Our engine's displacer is a closed glass tube, 14.5 mm outside with a 0.5 mm wall, domed at one end and ground square at its mouth. Design the piece that closes the mouth and joins the tube to its rod.

The rod is 3.97 mm across, with an M2.5 thread standing 5 mm out of a square shoulder. The assembly slides in a 16.4 mm bore, and the air gap round the glass must not get narrower anywhere. It must come off the rod for repair, gripped by this piece and not by the glass.

It runs at 80 °C, at times 150 °C. The glass may see no more than 7 MPa of tension, so this piece must not burst it as it warms. Trapped air must be able to escape while the two are joined. Low weight matters, as it reverses 2,000 times a minute. 3,000 a year.

Heat is the danger: metal grows more than glass. The plug therefore enters the 13.5 mm mouth only by a step 11.5 mm across and 2 long, leaving room for a bead of soft silicone 1 mm thick. At 150 °C an aluminium step grows about 5.75 × 23e-6 × 130 = 0.017 mm in radius, under 2% of the bead. In a 0.05 mm glue line the same growth would be a third of its thickness. I estimate 6.6 MPa in the glass at 150 °C, close to the limit and to be tested.

Aluminium 6061 keeps it to about 2 g, where brass would weigh 6. The rim matches the glass at 14.5 mm and is 3.3 thick: the mouth stands on it, and it gives a grip for unscrewing. The step can't centre the glass, so a sleeve holds the two in line while the silicone cures.

The M2.5 thread goes right through and vents the tube until the rod is fitted. The face is finished square for the rod's shoulder.

The part in CadQuery (millimetres):

```python
"""Displacer plug. The rod's wide shoulder squares it; until the rod is in, its hole vents the glass."""

import cadquery as cq

EDGE = 0.3  # broken edge of turned pieces
STEM_M = 2.5
DISPLACER_D = 14.5
PLUG_L = 5.3
PLUG_D, PLUG_RIM_T = 11.5, 3.3  # the step takes a short, thick bead of silicone, so the hot plug can't burst the glass

plug = (
    cq.Workplane("XY")
    .circle(DISPLACER_D / 2)
    .extrude(PLUG_RIM_T)
    .faces(">Z")
    .workplane()
    .circle(PLUG_D / 2)
    .extrude(PLUG_L - PLUG_RIM_T)
    .faces(">Z")
    .edges()
    .chamfer(EDGE)
    .faces(">Z")
    .workplane()
    .hole(STEM_M)
)

result = plug
```
